First-stage driven gear in a robot's elbow drive.

- Driving pinion: 22 teeth, module 1.25, 20°, on a parallel axis 42.5 mm away.
- Shaft: 10.01 mm across, with a key 3 mm wide and 10 mm long that stands 1.2 mm proud.
- The gear sits against a ball bearing's inner ring, 13.8 mm across. The bearing's outer ring and its housing must stay clear.
- From the ring's face, the gear has 12.5 mm of axial room. A fixed floor fills the first 2.5 mm of it outside a 19 mm hole.
- Peak torque on the pinion is 6.7 Nm, in both directions, with frequent reversals.
- Grease lubrication in a closed case.
- Mesh backlash about 0.1 mm, shared between both gears.
- 1,000 a year.

The centre distance sets the teeth: 2 × 42.5 / 1.25 = 68, less the pinion's 22, leaves 46. Torque rises to 6.7 × 46 / 22 = 14 Nm, or 14 / 0.02875 = 487 N at the teeth. On a 9 mm face that is about 110 MPa at the root. Reversing loads and a small module ask for hard, true flanks, so the gear is hobbed in 42CrMo4, hardened and ground. Each tooth is 0.05 mm thinner for the backlash.

A collar 13.5 mm across and 3 mm long touches only the bearing's inner ring and lifts the teeth 0.5 mm clear of the floor. The bore is 9.98 mm, so it presses 0.03 mm tight on the shaft and carries the torque without play; the key is the safeguard.

A closed keyway leaves under 0.2 mm of metal at its corners in the collar. They lie 6.57 mm from the axis, so they even break through the collar's end chamfer, where its radius is only 6.45 mm. I can't accept that, though the collar is only a spacer: the web can crack in hardening, or when the press fit stretches it, and shed splinters into the bearing and the teeth. So the keyway is open outward through the collar, as a slot 3 mm wide over the collar's whole 3 mm length, cut before hardening. The rest of the collar still bears on the ring, and the 9 mm of bore under the teeth still grips the shaft all round but for the keyway.

The part in FreeCAD (millimetres):

```python
"""Counter wheel."""

import math

import FreeCAD as App
import Part
from FreeCAD import Vector

KEY = (3, 1.8)  # DIN 6885 for a 10 mm shaft: width, seat depth
PRESS = 0.02
BACKLASH = 0.05  # off the tooth of each wheel and splined shaft
MODULE, COUNT, START, END = 1.25, 46, 3, 12
COUNTER_D = 10
EDGE = 0.3


def polar(radius, angle):
    return Vector(radius * math.cos(math.radians(angle)), radius * math.sin(math.radians(angle)), 0)


def tooth_half_angle(module, count, radius, thinner):
    """Half the angle that a 20 degree involute tooth spans at a radius."""
    pressure, pitch_r = math.radians(20), module * count / 2
    local = math.acos(min(pitch_r * math.cos(pressure) / radius, 1))
    return math.degrees((math.pi * module / 2 - thinner) / (2 * pitch_r) + math.tan(pressure) - pressure - math.tan(local) + local)


def toothed(module, count, thinner):
    """A spur gear's face with a tooth on +x."""
    pitch_r = module * count / 2
    root, tip = pitch_r - 1.25 * module, pitch_r + module
    radii = (root, (root + pitch_r) / 2, pitch_r, (pitch_r + tip) / 2, tip)
    flank = [(r, tooth_half_angle(module, count, r, thinner)) for r in radii]
    sides = []
    for k in range(count):
        up, down = ([polar(r, 360 * k / count + side * half) for r, half in flank] for side in (-1, 1))
        down.reverse()
        sides.append((up, down))
    edges = []
    for k, (up, down) in enumerate(sides):
        edges += [
            Part.LineSegment(sides[k - 1][1][-1], up[0]).toShape(),
            Part.Arc(*up[:3]).toShape(),
            Part.Arc(*up[2:]).toShape(),
            Part.LineSegment(up[-1], down[0]).toShape(),
            Part.Arc(*down[:3]).toShape(),
            Part.Arc(*down[2:]).toShape(),
        ]
    return Part.Face(Part.Wire(edges))


tip_r = MODULE * (COUNT + 2) / 2
bore_r = (COUNTER_D - PRESS) / 2
collar_d = COUNTER_D + 3.5
collar_r = collar_d / 2

# The chamfers of the rim run on 1 mm past the tips of the teeth
over = 1
corners = [
    (bore_r + EDGE, 0),
    (collar_r - EDGE, 0),
    (collar_r, EDGE),
    (collar_r, START),
    (tip_r - EDGE, START),
    (tip_r + over, START + EDGE + over),
    (tip_r + over, END - EDGE - over),
    (tip_r - EDGE, END),
    (bore_r + EDGE, END),
    (bore_r, END - EDGE),
    (bore_r, EDGE),
]
# Drawn toward +y, where the wheel has a gap between two teeth
profile = Part.makePolygon([Vector(0, r, z) for r, z in corners + corners[:1]])
gear = Part.Face(profile).revolve(Vector(0, 0, 0), Vector(0, 0, 1), 360)

# The gaps between the teeth
teeth = toothed(MODULE, COUNT, BACKLASH).extrude(Vector(0, 0, END - START))
teeth.translate(Vector(0, 0, START))
gaps = Part.makeCylinder(tip_r + 2 * over, END - START, Vector(0, 0, START)).cut(teeth)
gear = gear.cut(gaps)

# The hub's keyway, toward +x
width, seat = KEY
keyway_reach = COUNTER_D / 2 - seat + width + 0.2
gear = gear.cut(Part.makeBox(keyway_reach, width, END, Vector(0, -width / 2, 0)))
# Through the collar the keyway is open outward, as its corners would leave a web under 0.2 mm there
gear = gear.cut(Part.makeBox(collar_d, width, START, Vector(0, -width / 2, 0)))

result = gear.removeSplitter()
Part.show(result)
```
